This shelf ties a robot cabinet's four posts together and carries the pill dispenser. Datum: centre of its top face, +X to the screen.

- Posts, 25 wide: X ±129, inner faces at Y ±220.
- Cabinet skin inside: X ±347, corners R97 about (±250, ±160). M4 screws enter both ends at Y ±120, 13 down.
- Dispenser motor below (-215, -40): 22 mm pilot, four M3 on a 28 mm circle at 45°. Doses fall through at (-270, -40), 40 mm clear. A 6 mm sensor stands at (-148.5, -12.4).
- Cup below: M4 at (-318, -87) and (-318, 7).
- M6 release knob: (-315, -112).
- Door rods below: M5 at (-336, 72) and (-284.7, 51.8), up to 90 N sideways each.
- Circuit board: M3 on 110 × 70 about (60, 0).
- Air and cables rise between X 150 and 320.

Load 3 kg; dry; 50 a year.

A light load over a wide span suits a shallow tray: 1.9 mm 5052-H32, laser cut, with 22 mm lips bent down on all four sides. The lips stiffen the sheet, give the posts a face to be welded to, and take the end screws.

Square corners would not go in. The point (347, 220) lies 114 mm from the corner's centre, and the skin is at 97. So I cut the corners off at an angle. The end lips are 280 long and the side lips 560, and they never meet, which also makes the bending simple.

A window of 180 × 320 mm at the screen end passes air and cables, and has R15 corners.

The sheet is too thin for good threads. The end screws and the cup get 5.4 mm holes for M4 clinch nuts, and the board 4.2 mm holes for clinched standoffs. The motor, rods and knob have plain clearance holes, because their threads are in the other part.

CAD program (FreeCAD, mm):

```python
"""Middle shelf."""

import math
import FreeCAD as App
import Part
from FreeCAD import Vector

SIDES = (-1, 1)
LENGTH = 700
WALL = 3
POST = 25
POST_Y = 232.5
SHELF_T, SHELF_LIP, SHELF_END, SHELF_SIDE = 1.9, 22, 140, 280
SHELF_WINDOWS = [(180, 320, (235, 0))]  # for air and cables
SHELF_X, SHELF_Y, SHELF_SCREW_Y, SHELF_SCREW_DROP = LENGTH / 2 - WALL, POST_Y - POST / 2, 120, 13
HINGE_X = -336
HINGE_Y = 72
DOOR_SWING = 100
TAIL_L = 60
TAIL_W = 12
ROD_D = 10
RELEASE = (-315, -112)  # the knob that frees the latch without power, behind the locked hatch
SENSOR_D = 6
DISPENSER = (-215, -40)
DOSES = 8
DOSE_D = 38
DOSE_R = 55
STEPPER_PCD = 28
HOME_R = 72
CUP_SCREWS = [(-318, DISPENSER[1] + s * 47) for s in SIDES]
BOARD_HOLES = (110, 70)
BOARDS = dict(cabinet=(60, 0))
CLINCH_M3 = 4.2
CLINCH_NUT = 5.4
CLEAR = {3: 3.4, 5: 5.5, 6: 6.6}
X, Y, Z = Vector(1, 0, 0), Vector(0, 1, 0), Vector(0, 0, 1)


def polar(radius, angle, about=(0, 0)):
    return (about[0] + radius * math.cos(math.radians(angle)), about[1] + radius * math.sin(math.radians(angle)))


def ring_of(radius, count, start=0, about=(0, 0)):
    return [polar(radius, start + 360 * k / count, about) for k in range(count)]


def corners(length, width, about=(0, 0)):
    return [(about[0] + a * length / 2, about[1] + b * width / 2) for a in SIDES for b in SIDES]


def holes(d, places, z0, z1):
    return [Part.makeCylinder(d / 2, z1 - z0, Vector(x, y, z0)) for x, y in places]


def board_screws(name):
    return corners(*BOARD_HOLES, BOARDS[name])


DOOR_STOP = polar((TAIL_W + ROD_D) / 2, -DOOR_SWING, polar(TAIL_L - 6, 90 - DOOR_SWING, (HINGE_X, HINGE_Y)))
RODS = [(HINGE_X, HINGE_Y), DOOR_STOP]
DROP = polar(DOSE_R, 180, DISPENSER)
HOME = polar(HOME_R, 180 / DOSES, DISPENSER)
STEPPER_SCREWS = ring_of(STEPPER_PCD / 2, 4, 45, DISPENSER)
SHELF_CUTS = {22.4: [DISPENSER], DOSE_D + 2: [DROP], SENSOR_D + 1: [HOME], CLEAR[6]: [RELEASE]}
SHELF_DRILLED = {CLINCH_M3: board_screws("cabinet"), CLEAR[3]: STEPPER_SCREWS, CLEAR[5]: RODS}


def shelf_flat():
    """The flat of a shelf, between its bends."""
    x, y = SHELF_X - 2 * SHELF_T, SHELF_Y - 2 * SHELF_T
    half = [(x, -SHELF_END), (x, SHELF_END), (SHELF_SIDE, y), (-SHELF_SIDE, y)]
    points = [Vector(s * a, s * b, 0) for s in SIDES for a, b in half]
    return Part.Face(Part.makePolygon(points + points[:1])).extrude(Z * -SHELF_T)


def shelf_openings():
    openings = []
    for length, width, (x, y) in SHELF_WINDOWS:
        box = Part.makeBox(length, width, SHELF_T, Vector(x - length / 2, y - width / 2, -SHELF_T))
        upright = [e for e in box.Edges if abs(e.Vertexes[0].Z - e.Vertexes[1].Z) > SHELF_T / 2]
        openings.append(box.makeFillet(15, upright))
    for d, places in SHELF_CUTS.items():
        openings += holes(d, places, -SHELF_T, 0)
    return openings


def channel(half, across, along, reach):
    """Strip with a lip down each side, bent with an inside radius of one thickness."""
    inner, flat, bend = half - SHELF_T, half - 2 * SHELF_T, -2 * SHELF_T
    diagonal = math.sqrt(0.5)

    def at(a, z):
        return across * a + Z * z - along * reach

    def line(a, b):
        return Part.LineSegment(at(*a), at(*b)).toShape()

    def arc(s, radius):
        return Part.Arc(
            at(s * (flat + radius), bend),
            at(s * (flat + radius * diagonal), bend + radius * diagonal),
            at(s * flat, bend + radius),
        ).toShape()

    edges = [
        line((-half, -SHELF_LIP), (-half, bend)),
        arc(-1, 2 * SHELF_T),
        line((-flat, 0), (flat, 0)),
        arc(1, 2 * SHELF_T),
        line((half, bend), (half, -SHELF_LIP)),
        line((half, -SHELF_LIP), (inner, -SHELF_LIP)),
        line((inner, -SHELF_LIP), (inner, bend)),
        arc(1, SHELF_T),
        line((flat, -SHELF_T), (-flat, -SHELF_T)),
        arc(-1, SHELF_T),
        line((-inner, bend), (-inner, -SHELF_LIP)),
        line((-inner, -SHELF_LIP), (-half, -SHELF_LIP)),
    ]
    return Part.Face(Part.Wire(edges)).extrude(along * (2 * reach))


tray = channel(SHELF_Y, Y, X, SHELF_SIDE)
tray = tray.fuse([channel(SHELF_X, X, Y, SHELF_END), shelf_flat()]).removeSplitter()

cuts = shelf_openings()
for s in SIDES:
    cuts.append(Part.makeCylinder(CLINCH_NUT / 2, 2 * LENGTH, Vector(-LENGTH, s * SHELF_SCREW_Y, -SHELF_SCREW_DROP), X))
for d, places in {CLINCH_NUT: CUP_SCREWS, **SHELF_DRILLED}.items():
    cuts += holes(d, places, -SHELF_T, 0)

result = tray.cut(cuts)
Part.show(result)
```
